Outer skin for the rear half of an indoor cleaning robot; 3,000 a year. Datum: floor under the drive axle's middle, y to the rear, z up, mm.

- Plan shared with the bumper: radius 284 about the axle behind it, side arcs of radius 520 ahead.
- Bumper's rear edge at y -55 at z 140, leaning 0.55° to the rear as it rises; it moves back 8.
- Deck rim rests at z 244.5, from 31 to 54 inside the plan.
- LED strip's lead and its plug come down through a slot of 11 × 6.5 in the deck rim, at x -202, y 138.
- Battery bay: floor's upper face z 104.5, screws at x ±91, y 248.
- Battery flap: 224 wide, from z 108.5 upward.
- Wheel knobs: 50 across, at y 0, z 45; they sink 10, and the drives leave downward.
- Side grips 100 × 35 at y 22, z 187; name plates 98 × 44 at z 131. Lifting load bypasses the skin.
- Tow grip 159 × 23 at z 89 passes the rear.
- Exhaust, 16 L/s, arrives at x 111 to 215, z 106 to 220; the mirrored area airs electronics.
- The tail must clear ramps. No painting.

The skin takes knocks and shows, but the lifting load goes past it. ABS moulded in its final colour suits that, with a 3 mm wall.

The core enters from below, so the wall leans 0.6°. Slides form the side and rear openings. An inward flange at z 244.5 carries the deck. The front edge stands at y -46 at z 140 and leans 0.55° like the bumper's, which leaves 1 mm at every height after the bumper's 8 mm of travel, and it turns inward to stiffen a free edge.

The wheel arches have a radius of 31 and are open at the bottom, so the knobs can sink and the drives can drop out. Fourteen slots of 36 × 4.5 on the exhaust side give about 2,200 mm², so 16 L/s leaves at 7 m/s. The same slots are repeated on the other side.

A sill below the flap opening lies on the battery bay and takes the two screws. The lower edge climbs from z 20 to 40 toward the tail for ramps. The tow grip's window is 176 × 46.

The model, in CadQuery:

```python
"""Rear shell."""

import math
import cadquery as cq

WALL = 3
DEEP_DRAFT = 0.6
COVE = WALL / 2
ROOT = 0.8
CLEAR = 3.9
SIDES = (1, -1)  # left, right
REAR_R, SIDE_R, CORNER_R, FRONT_R, NOSE = 284, 520, 210, 560, 290
BUMPER_END = -55
BUMPER_GAP = 9
SEAM_LEAN = 0.55
SHELL_FRONT = BUMPER_END + BUMPER_GAP
SHELL_LOW, SHELL_TAIL, SHELL_EAVES, SHELL_TOP, SHELL_LIP = 20, 40, 237, 253, -30.5
SHELL_FLANGE, LIP_LEAN = -54, 3.2
ARCH_R, SHELL_BEVEL, BEVEL = 31, (4, 5), 4  # the bevel on its front edges, deep and long; the width of those round arch, grip and name plate
GRIP_Y = 22
GRIP_Z = 187
GRIP = (100, 35)
GRIP_SUNK = 1.8
PLATE_Z, PLATE, PLATE_SUNK = 131, (98, 44), 1.5
VENT_Z, VENT_ROWS, VENT_PITCH, VENT_HIGH, VENT_X = 113, 7, 15, 4.5, ((128, 164), (172, 208))
HANDLE_WINDOW, HANDLE_WINDOW_Z = (176, 46), 79
DECK_LOW = 244.5
SEAM = 0.8
FLAP_HALF = 112
FLAP_LOW = 108.5
AXLE_Z = 45
WELL_LOW = 101.5
BAY_HALF = 101
SILL_SCREWS = ((-91, 248), (91, 248))


def polar(r, angle, centre=(0, 0)):
    return centre[0] + r * math.cos(math.radians(angle)), centre[1] + r * math.sin(math.radians(angle))


def slope(angle):
    return math.tan(math.radians(angle))


def spun(points):
    """The profile of (radius, height) points revolved about the z axis."""
    return cq.Workplane("XZ").polyline(points).close().revolve(360, (0, 0), (0, 1))


def arcs():
    """(centre, radius, from, to) of the outline's arcs on the left side, from the nose to the tail."""
    side, front = (REAR_R - SIDE_R, 0), (0, FRONT_R - NOSE)
    a, b, apart = SIDE_R - CORNER_R, FRONT_R - CORNER_R, math.dist(side, front)
    rear_end = math.degrees(math.atan2(front[1], -side[0]) - math.acos((a * a + apart * apart - b * b) / (2 * a * apart)))
    corner = polar(a, rear_end, side)
    front_end = math.degrees(math.atan2(corner[1] - front[1], corner[0]))
    return (front, FRONT_R, -90, front_end), (corner, CORNER_R, front_end, rear_end), (side, SIDE_R, rear_end, 0), ((0, 0), REAR_R, 0, 90)


def side_arcs():
    """The outline's side arcs, left and right."""
    (x, y), r, a, b = arcs()[2]
    return [((x, y), r, a, b), ((-x, y), r, 180 - b, 180 - a)]


def around(profile, lengths):
    """The profile of (offset, z) points carried along these arcs; a point's third number rounds that corner."""
    body = cq.Workplane()
    for centre, r, a, b in lengths:
        points = [(r + p[0], p[1]) for p in profile]
        sketch = cq.Sketch().polygon([*points, points[0]])
        for o, z, radius in [p for p in profile if len(p) > 2]:
            sketch = sketch.reset().vertices(cq.selectors.NearestToPointSelector((r + o, z, 0))).fillet(radius)
        length = cq.Workplane("XZ").placeSketch(sketch.reset()).revolve(b - a, (0, 0), (0, 1))
        body = body.union(length.rotate((0, 0, 0), (0, 0, 1), a).translate((*centre, 0)))
    return body


def station(along, offset=0, z=0):
    """The plane that touches the outline so far from the nose (negative on the right side); its normal points outward and its y up."""
    left, side = abs(along), math.copysign(1, along)
    for centre, r, a, b in arcs():
        if left <= r * math.radians(b - a):
            angle = a + math.degrees(left / r)
            (x, y), (nx, ny) = polar(r + offset, angle, centre), polar(1, angle)
            return cq.Plane(origin=(side * x, y, z), xDir=(-ny, side * nx, 0), normal=(side * nx, ny, 0))
        left -= r * math.radians(b - a)


LED_LINE = -39
LED_FEED, LED_SLOT = station(-640, LED_LINE), (11, 6.5)  # the strip's lead passes here with its plug


def behind(y, deep=400):
    """A slab behind the leaning seam that passes through y at half height."""
    rise = 160 * slope(SEAM_LEAN)
    points = [(y - rise, -20), (y - rise + deep, -20), (y + rise + deep, 300), (y + rise, 300)]
    return cq.Workplane("YZ", origin=(-320, 0, 0)).polyline(points).close().extrude(640)


def lean(z):
    """The shell's offset at that height: it has draft."""
    return -(z - SHELL_LOW) * slope(DEEP_DRAFT)


def shell_body(inset, low, high):
    return spun([(0, low), (REAR_R + lean(low) - inset, low), (REAR_R + lean(high) - inset, high), (0, high)])


def flap_gap(grow, low):
    """The battery flap's place in the shell's wall, seen from behind."""
    half = FLAP_HALF + grow
    points = [(-half + 1.6, low), (half - 1.6, low), (half + 0.1, 260), (-half - 0.1, 260)]
    return cq.Workplane("XZ", origin=(0, 100, 0)).polyline(points).close().extrude(-220)


def recess(side, z, size, deep):
    """A field sunk in the shell's side, with a bevel all round."""
    low, high, r = z - size[1] / 2, z + size[1] / 2, REAR_R + lean(z)
    band = spun([(REAR_R + lean(low) - deep, low), (REAR_R + lean(low) + deep, low - 2 * BEVEL), (REAR_R + lean(high) + deep, high + 2 * BEVEL), (REAR_R + lean(high) - deep, high)])
    ends = [(GRIP_Y + s * (size[0] / 2 + k * BEVEL), r + (k - 1) * deep) for s, k in ((-1, -1), (-1, 6), (1, 6), (1, -1))]
    ends = [(side * math.sqrt(radius ** 2 - y * y), y) for y, radius in ends]
    field = [*ends[:2], (side * (r + 20), GRIP_Y), *ends[2:]]
    return band.intersect(cq.Workplane("XY", origin=(0, 0, low - 20)).polyline(field).close().extrude(high - low + 40))


def front_bevels(inset=0):
    """What the bevels take off the shell's two front edges, which lean with the shell and its seam."""
    (deep, long), x = SHELL_BEVEL, REAR_R - 2 - inset
    bevels = []
    for s in SIDES:
        rows = []
        for z in (0, SHELL_TOP):
            y = SHELL_FRONT + (z - 140) * slope(SEAM_LEAN)
            corner = [(x - 2 * deep, -long), (x + 2 * deep, -long), (x + 2 * deep, 3 * long)]
            rows.append(cq.Wire.makePolygon([cq.Vector(s * (u + lean(z)), y + v, z) for u, v in corner], close=True))
        bevels.append(cq.Workplane(obj=cq.Solid.makeLoft(rows, True)))
    return bevels


def arch(x, grow=0):
    """The wheel arch's outline at x."""
    r, z = ARCH_R + grow, AXLE_Z + 1
    return (
        cq.Workplane("YZ", origin=(x, 0, 0))
        .moveTo(r, z)
        .threePointArc((0, z + r), (-r, z))
        .lineTo(-r - 1, 0)
        .lineTo(r + 1, 0)
        .close()
    )


def shell_inside():
    """The inner face's section, from the flange down to the skirt."""
    return [(SHELL_LIP + 2.3, DECK_LOW - WALL), (SHELL_LIP + 2.8, SHELL_TOP - 4.3, ROOT), (lean(SHELL_EAVES) - WALL, SHELL_EAVES - 1.6, COVE), (-WALL, SHELL_LOW)]


def lip_edge():
    """The inner edge of the lip behind the seam."""
    return [(-9.5 - (DECK_LOW - WALL - SHELL_LOW) * slope(LIP_LEAN), DECK_LOW - WALL), (-9.5, SHELL_LOW)]


def tail_cut():
    """The tail is cut up, to clear ramps."""
    points = [(-10, SHELL_LOW), (130, SHELL_TAIL - 6), (300, SHELL_TAIL), (400, SHELL_TAIL), (400, 0), (-10, 0)]
    return cq.Workplane("YZ", origin=(-400, 0, 0)).polyline(points).close().extrude(800)


eaves = lean(SHELL_EAVES)
section = [(0, SHELL_LOW), (eaves, SHELL_EAVES), (SHELL_LIP + 1, SHELL_TOP), (SHELL_LIP, SHELL_TOP), (SHELL_LIP - 0.15, DECK_LOW),
           (SHELL_FLANGE, DECK_LOW), (SHELL_FLANGE, DECK_LOW - WALL), *shell_inside()]
shell = around(section, [((0, 0), REAR_R, 0, 180), *side_arcs()])

lip = [(-1, SHELL_LOW), (eaves - 1, SHELL_EAVES - 0.5), (SHELL_LIP + 1.5, SHELL_TOP - 2.5), (SHELL_LIP + 1.5, DECK_LOW - WALL), *lip_edge()]
for edge in (behind(SHELL_FRONT - 1, 3), *front_bevels(WALL + 1)):  # the front edge turns in
    shell = shell.union(around(lip, side_arcs()).intersect(edge))
shell = shell.cut(behind(SHELL_FRONT - 200, 200))
for bevel in front_bevels():
    shell = shell.cut(bevel)
shell = shell.cut(tail_cut())
shell = shell.cut(arch(-300).extrude(600))

for s in SIDES:
    rim = [arch(s * (REAR_R - 2.8)).val(), arch(s * (REAR_R + 1.2), 1.5 * BEVEL).val()]
    shell = shell.cut(cq.Workplane(obj=cq.Solid.makeLoft(rim, True)))
    grip = cq.Workplane("XY").box(30, GRIP[0] + 0.2, GRIP[1] + 0.2).edges("|X").fillet(5)
    shell = shell.cut(grip.translate((s * 275, GRIP_Y, GRIP_Z)))
    shell = shell.cut(recess(s, GRIP_Z, (GRIP[0] + 1, GRIP[1] + 1), GRIP_SUNK))
    shell = shell.cut(recess(s, PLATE_Z, (PLATE[0] + 1.4, PLATE[1] + 1), PLATE_SUNK))

for x0, x1 in VENT_X:
    spots = [(s * (x0 + x1) / 2, VENT_Z + k * VENT_PITCH) for s in SIDES for k in range(VENT_ROWS)]
    shell = shell.cut(cq.Workplane("XZ", origin=(0, 150, 0)).pushPoints(spots).slot2D(x1 - x0, VENT_HIGH).extrude(-140))
shell = shell.cut(flap_gap(SEAM, FLAP_LOW - 1))

# sill under the packs, the handle's window, an open notch for the LED strip's lead
sill_front = SILL_SCREWS[0][1] - 6
sill = (
    cq.Workplane("XY")
    .box(2 * (BAY_HALF - 6), 290 - sill_front, FLAP_LOW - 1 - WELL_LOW - WALL, centered=(True, False, False))
    .translate((0, sill_front, WELL_LOW + WALL))
    .intersect(shell_body(1, 100, 110))
)
shell = shell.union(sill)
shell = shell.cut(cq.Workplane("XY", origin=(0, 0, 100)).pushPoints(SILL_SCREWS).circle(CLEAR / 2).extrude(10))
window = cq.Workplane("XY").box(HANDLE_WINDOW[0], 40, HANDLE_WINDOW[1]).edges("|Y").fillet(8)
shell = shell.cut(window.translate((0, 270, HANDLE_WINDOW_Z)))
notch_low, notch_high, notch_out = DECK_LOW - WALL - 0.1, DECK_LOW + 1, LED_SLOT[1] / 2 + 0.5
notch = (
    cq.Workplane(LED_FEED)
    .workplane(offset=-20)
    .center(0, (notch_low + notch_high) / 2)
    .rect(14, notch_high - notch_low)
    .extrude(notch_out + 20)
)
shell = shell.cut(notch)

result = shell
```
